- Closes the gearbox of a robot vacuum's brush roller and supports the outer ends of its shafts. 50,000 a year.
- Datum: the case's inner floor at the output axis (0, 0), z outward. The case's rim is at z 11.
- The inside outline at the rim is drawn tight round four circles: (0, 0) radius 10.7; (10.5, 19.8) radius 15.1; (25.0, 31.1) radius 16.3; (43.0, 26.3) radius 12.6. The wall is 1.9 thick.
- Fixed 2 mm steel pins at the second and third centres end at z 13.5, give or take 0.5: they stand on the floors of blind holes, and ISO 2338 allows that much on their 16 mm length. Gears on them end at z 10.2.
- The nylon output gear also ends at z 10.2. It has a 4.4 mm bore and needs a bearing there, at about 1,030 rpm.
- Screws, 2.2 mm, at (-13.4, 1.2), (39.6, 43.3), (19, 4).
- Up to 27 N on the pin of the second centre. Grease inside, dust outside.
- Another part's wall stands at z 15.8. From x 20 onward its flange reaches in over the case, down to z 7.8, with its near face at y 49.6; the cover's edge comes to y 49.3.

Besides closing the case, the cover is a bearing for a nylon gear. Acetal runs well on nylon, so the whole cover is moulded in it and needs no bush.

A 4.2 mm spigot reaches 3 mm into the gear's bore, with a chamfered tip to find it at assembly. It is cored from outside against sink. The 8 mm boss at its root stops 0.2 mm above the gear and limits its float.

The plate is 1.8 mm thick and follows the case's outline, with ears for two of the screws. The third, at (19, 4), goes through the plate into a post inside the case. A lip 0.6 mm deep fits inside the rim with 0.15 mm of play.

Bosses on both faces deepen the pin seats without a thicker plate, and end at z 15, clear of the wall outside. The seat at the second centre is round and places the cover. The other is a slot with 0.15 mm of freedom each way toward it, so mould shrinkage cannot force the pins apart. Both seats have lead-ins.

Both seats end at z 14.1, 0.1 mm beyond the longest pins, which reach z 14.0. Seats cut for the nominal length, to z 13.6, would let such pins hold the cover 0.4 mm off the rim. Over the seats 0.9 mm of boss is left.

The model, in FreeCAD:

```python
"""Roller case cover."""

import FreeCAD as App
import Part
from FreeCAD import Vector
from math import acos, atan2, cos, degrees, dist, radians, sin, tan


def polar(r, angle, centre=(0, 0)):
    return (centre[0] + r * cos(radians(angle)), centre[1] + r * sin(radians(angle)))


def bearing_of(a, b):
    return degrees(atan2(b[1] - a[1], b[0] - a[0]))


STEEP = 0.6
LEAD_IN = 0.4
SMALL_CLEAR = 2.5
FIRST_PINION, SECOND_WHEEL = (0.6, 12, 0.3), (0.6, 50, -0.3)
SECOND_PINION = (0.8, 12, 0.3)
IDLER, ROLLER_WHEEL = (0.8, 34, -0.3), (0.8, 22, 0.3)
CASE_H, CASE_T, CASE_WALL, CASE_EAR = 11, 1.8, 1.9, 5.4  # room in a gearcase, floor, wall, screw ears
GEAR_TOP = 10.2
GEAR_PIN = 2
GEAR_PIN_L = 16
PIP_D = 4.6
PIP_H = 2.2
PIN_SHIFT = 0.15  # in each cover one pin has a round seat, and the other a slot toward it
BUSH_BORE = 8
SPIGOT_D = 4.2


def centres(a, b):
    return a[0] * (a[1] + b[1]) / 2


def room(gear):
    """Radius of the gearcase's room round a gear."""
    return gear[0] * (gear[1] / 2 + 1 + gear[2]) + 0.9


def train(angles, meshes):
    """Shaft places from the output to the motor."""
    places = [(0, 0)]
    for angle, mesh in zip(angles, meshes):
        places.append(polar(centres(*mesh), angle, places[-1]))
    return places


def ear(place, radius, angle):
    return polar(radius + CASE_WALL + 0.8, angle, place)


ROLLER_MESHES = [(ROLLER_WHEEL, IDLER), (IDLER, SECOND_PINION), (SECOND_WHEEL, FIRST_PINION)]
ROLLER_ROOMS = [room(ROLLER_WHEEL), room(IDLER), room(SECOND_WHEEL), 12.6]
ROLLER_SHAFTS = train([62, 38, -15], ROLLER_MESHES)
ROLLER_EARS = [ear(ROLLER_SHAFTS[0], ROLLER_ROOMS[0], 175), ear(ROLLER_SHAFTS[2], ROLLER_ROOMS[2], 40), (19, 4)]


def discs(d, places, z0, z1):
    """Upright cylinders from z0 up to z1."""
    return [Part.makeCylinder(d / 2, z1 - z0, Vector(x, y, z0)) for x, y in places]


def hull(circles, grow=0, z=0):
    """The outline of a string drawn tight round circles, each (centre, radius)."""
    circles = [(c, r + grow) for c, r in circles]
    outmost = [max(circles, key=lambda c: c[0][0] * cos(radians(a)) + c[0][1] * sin(radians(a)) + c[1]) for a in range(0, 360, 2)]
    ring = [c for k, c in enumerate(outmost) if c != outmost[k - 1]]
    pairs = list(zip(ring, ring[1:] + ring[:1]))
    normals = [bearing_of(a, b) - degrees(acos((ra - rb) / dist(a, b))) for (a, ra), (b, rb) in pairs]
    edges = []
    for k, ((a, ra), (b, rb)) in enumerate(pairs):
        start, sweep = normals[k - 1], (normals[k] - normals[k - 1]) % 360
        p, q, s = [Vector(*polar(ra, start + sweep * t, a), z) for t in (0, 0.5, 1)]
        edges.append(Part.Arc(p, q, s).toShape())
        edges.append(Part.LineSegment(s, Vector(*polar(rb, normals[k], b), z)).toShape())
    return Part.Wire(edges)


def slot(d, shift, place, toward, z):
    """A hole's outline drawn out by shift both ways, along the line to a point."""
    return hull([(polar(s * shift, bearing_of(place, toward), place), d / 2) for s in (1, -1)], 0, z)


def prism(wire, height):
    return Part.Face(wire).extrude(Vector(0, 0, height))


def gear_lid(circles, shafts, ears, datum=1):
    """Plate, locating lip, two pin seats and the spigot on which the output gear runs."""
    top = CASE_H + CASE_T
    low = GEAR_TOP + 0.2
    plate = prism(hull(circles, CASE_WALL, CASE_H), CASE_T)
    plate = plate.multiFuse(discs(CASE_EAR, ears, CASE_H, top)).removeSplitter()

    lip = prism(hull(circles, -0.15, low), CASE_H - low)
    lip = lip.cut(prism(hull(circles, -1.3, low - 1), CASE_H - low + 2))
    for clearance in discs(CASE_EAR + 1, ears, low - 1, CASE_H + 1):
        lip = lip.cut(clearance)

    spigot = Part.makeCylinder(SPIGOT_D / 2, low - (GEAR_TOP - 3), Vector(0, 0, GEAR_TOP - 3))
    spigot = spigot.makeChamfer(LEAD_IN, [e for e in spigot.Edges if e.BoundBox.ZMax < GEAR_TOP - 2.9])

    bosses = discs(PIP_D, shafts[1:3], low, CASE_H) + discs(BUSH_BORE, [(0, 0)], low, CASE_H)
    pips = discs(PIP_D, shafts[1:3], top, top + PIP_H)
    lid = plate.multiFuse([lip, spigot] + bosses + pips).removeSplitter()

    # lead-in
    seat, wide = GEAR_PIN + 0.04, GEAR_PIN + 1.04
    z = low + (wide - seat) / 2
    round_place, slot_place = shafts[datum], shafts[3 - datum]
    lid = lid.cut(Part.makeCone(wide / 2, seat / 2, z - low, Vector(*round_place, low)))
    lid = lid.cut(Part.makeLoft([slot(wide, PIN_SHIFT, slot_place, round_place, low),
                                 slot(seat, PIN_SHIFT, slot_place, round_place, z)], True, True))

    end = (CASE_H + GEAR_PIN_L) / 2 + 0.6  # pins may be 0.5 mm over length
    lid = lid.cut(Part.makeCylinder(seat / 2, end - z, Vector(*round_place, z)))
    lid = lid.cut(prism(slot(seat, PIN_SHIFT, slot_place, round_place, z), end - z))

    for hole in discs(SMALL_CLEAR, ears, CASE_H, top):
        lid = lid.cut(hole)
    depth = top - (GEAR_TOP - 1.6)
    return lid.cut(Part.makeCone(1 - depth * tan(radians(STEEP)), 1, depth, Vector(0, 0, top - depth)))


ROLLER_CIRCLES = list(zip(ROLLER_SHAFTS, ROLLER_ROOMS))

result = gear_lid(ROLLER_CIRCLES, ROLLER_SHAFTS, ROLLER_EARS)
Part.show(result)
```
